The wearer of a wheeled walking trainer holds on to a rail at each side. Please design that rail; we need 200 a year, and one shape must serve both sides.

Datum: the axis of the frame's upright, at rail height. The rail runs level from there to the front. Then it drops to a handrail whose axis lies 163 mm lower and runs front to back. The drop stands 775 mm ahead of the datum.

Upright and handrail are 32 mm tubes. A bought tee clamp at each end takes a 32 mm round end, gripping from 17 to 52 mm off the axis of the tube it crosses. A stop button's box, 38 mm long, is clamped on 610 mm ahead of the datum and needs a straight run.

Load: 500 N down anywhere. Indoor use, wiped with disinfectant.

The clamps set the outside at 32 mm, so the wall is what I choose. Taking the rail as a beam of 775 mm with 500 N in the middle, the moment is 97 N·m. A 2 mm wall has a section modulus of 1,331 mm³, which gives 73 MPa, about a third of what S235 yields at. Sag is about 1 mm.

One bend makes the whole shape, so there is no weld under the hand. Its centreline radius is 55 mm, only 1.7 diameters, so the tube is bent over a mandrel to keep it round. The level run stays straight to 720 mm, well past the stop button. The drop keeps 91 mm straight, of which the clamp uses 35.

Both ends are cut square, 17 mm from the crossing axes, and so clear those tubes by 1 mm. The rail is symmetrical about its own plane and fits either side. Powder coating protects it from disinfectant.

CAD program (OpenSCAD, mm):

```openscad
// Grip rail.

$fn = 180;

TUBE_D = 32;
TUBE_WALL = 2;
TUBE_BEND = 55;
HANDRAIL_Z = 865;
GRIP_Z = 1028;
GRIP_Y = -775;
GRIP_START = 17;
// The straight lengths before and after the bend
GRIP_RAIL = [-GRIP_Y - GRIP_START - TUBE_BEND, GRIP_Z - HANDRAIL_Z - GRIP_START - TUBE_BEND];
eps = 0.01;

// A round bar that begins at x = start, heads along x and bends down; both ends run on by extra.
module bent_bar(path, start, d, extra = 0) {
    translate([start - extra, 0, 0])
        rotate([0, 90, 0])
            cylinder(d = d, h = path[0] + extra + eps);

    translate([start + path[0], 0, -TUBE_BEND])
        rotate([90, 0, 0])
            rotate_extrude(angle = 90)
                translate([TUBE_BEND, 0])
                    circle(d = d);

    translate([start + path[0] + TUBE_BEND, 0, -TUBE_BEND - path[1] - extra])
        cylinder(d = d, h = path[1] + extra + eps);
}

// A tube that begins at x = start and heads along x.
module bent_tube(path, start, d) {
    difference() {
        bent_bar(path, start, d);
        bent_bar(path, start, d - 2 * TUBE_WALL, extra = 1);
    }
}

bent_tube(GRIP_RAIL, GRIP_START, TUBE_D);
```
